- The fixed half of a clamp for a robot's welding torch. A separate cap closes it. Dealers swap torches, and the new one must sit exactly like the old.
- Datum: the torch's axis at mid-clamp, z along the torch, x away from the bracket.
- Torch barrel: 42 mm across, plastic, with a 4 mm index hole 4.5 deep at z = 0, facing the bracket. A 50 mm collar starts at z = 18.5.
- Cap: four M5×25 screws at y = ±26.5, z = ±9.5, heads seated at x = −12. Its legs end at x = −24, 42 mm apart inside.
- Bracket: an 8 mm thick end at y = 0 to 8 that stops at x = −39. Behind x = −74.5 it is 16 mm thick, y = −8 to 8. M5 threads at (x, z) = (−66, 10), (−49, −7), (−49, 12); 4 mm dowels at (−66, 0), (−45, 2.5).
- Load 70 N any way at the axis. Heat, spatter.
- 200 a year.

Everything that places the torch belongs in this half, so that opening the cap loses nothing. It is profiled from 6061 along the torch's axis, with cradle and bracket seat in one outline and so true to each other.

The block is 36 mm long and 64 wide. A 28 mm tongue stands between the cap's legs and carries the 42 mm cradle. The faces under the legs lie at x = −25, 1 mm short of them, so the screws squeeze the barrel and not metal on metal. The 14 mm flange gives each screw 12 mm of thread.

A 4 mm dowel in the cradle stands 4 mm proud and enters the torch's index hole, which sets roll and height together.

An 8 mm tang, 35 long, lies beside the bracket's end on two reamed holes. Across its two inner screw holes 70 N × 49 mm / 267 mm³ gives 13 MPa. A round relief beside it lets the bracket's square end seat fully.

The part in FreeCAD (millimetres):

```python
"""Clamp base."""

import FreeCAD as App
import Part
from FreeCAD import Vector

LEAD_IN = 0.5
DOWEL = (4, 10)
DOWEL_SLIP = 0.02
CLEARANCE = {2: 2.4, 2.5: 2.9, 3: 3.4, 4: 4.5, 5: 5.5, 6: 6.6, 8: 9}
POINT = 0.3  # diameters that a drill's point is long
REAMER_ROOM = 0.6  # a blind reamed hole is drilled so much deeper than its pin goes
ARM_T = 16
CLAMP_BORE = 42
CLAMP_L = 36
CLAMP_W = 64
CLAMP_BACK = -39
CLAMP_SPLIT = -25
CLAMP_SCREWS = (53, 19)
CLAMP_BEVEL = 4
TANG_L, TANG_SCREWS = 35, ((-66, 10), (-49, -7), (-49, 12))
TANG_DOWELS = ((-66, 0), (-45, 2.5))
TORCH_PIN_PROUD = 4  # a dowel in the clamp's base enters the torch's index hole, and sets its roll and its height

TONGUE_W, TONGUE_TOP, CLAMP_CORNER = 28, -17, 4.2


def through_hole(at, along, d, depth):
    """The room of a through hole, 1 mm longer at both ends."""
    return Part.makeCylinder(d / 2, depth + 2, at - along, along)


def clamp_screw_points(x):
    return [Vector(x, i * CLAMP_SCREWS[0] / 2, j * CLAMP_SCREWS[1] / 2) for i in (-1, 1) for j in (-1, 1)]


def clamp_base_body():
    half = [(CLAMP_BACK, CLAMP_W / 2 - CLAMP_BEVEL), (CLAMP_BACK + CLAMP_BEVEL, CLAMP_W / 2), (CLAMP_SPLIT, CLAMP_W / 2), (CLAMP_SPLIT, TONGUE_W / 2), (TONGUE_TOP, TONGUE_W / 2)]
    points = [(CLAMP_BACK, 2 * CLAMP_CORNER), *half, *((x, -y) for x, y in half[::-1]),
              (CLAMP_BACK, -ARM_T / 2), (CLAMP_BACK - TANG_L, -ARM_T / 2), (CLAMP_BACK - TANG_L, 0), (CLAMP_BACK, 0)]
    points = [Vector(x, y, -CLAMP_L / 2) for x, y in points]
    edges = [Part.LineSegment(a, b).toShape() for a, b in zip(points, points[1:])]
    # relief for the bracket's square end
    relief = Part.Arc(points[-1], Vector(CLAMP_BACK + CLAMP_CORNER, CLAMP_CORNER, -CLAMP_L / 2), points[0])
    body = Part.Face(Part.Wire(edges + [relief.toShape()])).extrude(Vector(0, 0, CLAMP_L))

    corners = [Vector(CLAMP_SPLIT, TONGUE_W / 2, 0), Vector(CLAMP_SPLIT, -TONGUE_W / 2, 0), Vector(CLAMP_BACK, -ARM_T / 2, 0)]
    body = body.makeFillet(CLAMP_CORNER, [e for e in body.Edges if any(e.CenterOfMass.distanceToPoint(p) < 0.01 for p in corners)])
    return body.cut(Part.makeCylinder(CLAMP_BORE / 2, CLAMP_L + 2, Vector(0, 0, -CLAMP_L / 2 - 1)))


def tang_bevel():
    """(x, z) of the corner that is cut off the tang, where it holds no screw or dowel."""
    return [(CLAMP_BACK - TANG_L, -CLAMP_L / 2), (CLAMP_BACK - 10, -CLAMP_L / 2), (CLAMP_BACK - TANG_L, -6)]


def torch_pin_hole():
    """The blind reamed hole of the torch's index pin, with the drill's point."""
    along = Vector(-1, 0, 0)
    at = Vector(LEAD_IN - CLAMP_BORE / 2, 0, 0)
    depth = LEAD_IN + DOWEL[1] - TORCH_PIN_PROUD + REAMER_ROOM
    bore = Part.makeCylinder(DOWEL[0] / 2, depth, at, along)
    point = Part.makeCone(DOWEL[0] / 2, 0, POINT * DOWEL[0], at + along * depth, along)
    return bore.fuse(point)


def clamp_base_holes():
    # a tapped hole is drawn at the major diameter
    return [*(through_hole(p, Vector(-1, 0, 0), 5, CLAMP_SPLIT - CLAMP_BACK) for p in clamp_screw_points(CLAMP_SPLIT)),
            *(through_hole(Vector(x, -ARM_T / 2, z), Vector(0, 1, 0), CLEARANCE[5], ARM_T / 2) for x, z in TANG_SCREWS),
            *(through_hole(Vector(x, -ARM_T / 2, z), Vector(0, 1, 0), DOWEL[0] + DOWEL_SLIP, ARM_T / 2) for x, z in TANG_DOWELS),
            torch_pin_hole()]


bevel = [Vector(x, -ARM_T, z) for x, z in tang_bevel()]
bevel = Part.Face(Part.makePolygon(bevel + bevel[:1])).extrude(Vector(0, 2 * ARM_T, 0))

part = clamp_base_body().cut(bevel)
for hole in clamp_base_holes():
    part = part.cut(hole)

result = part.removeSplitter()
Part.show(result)
```
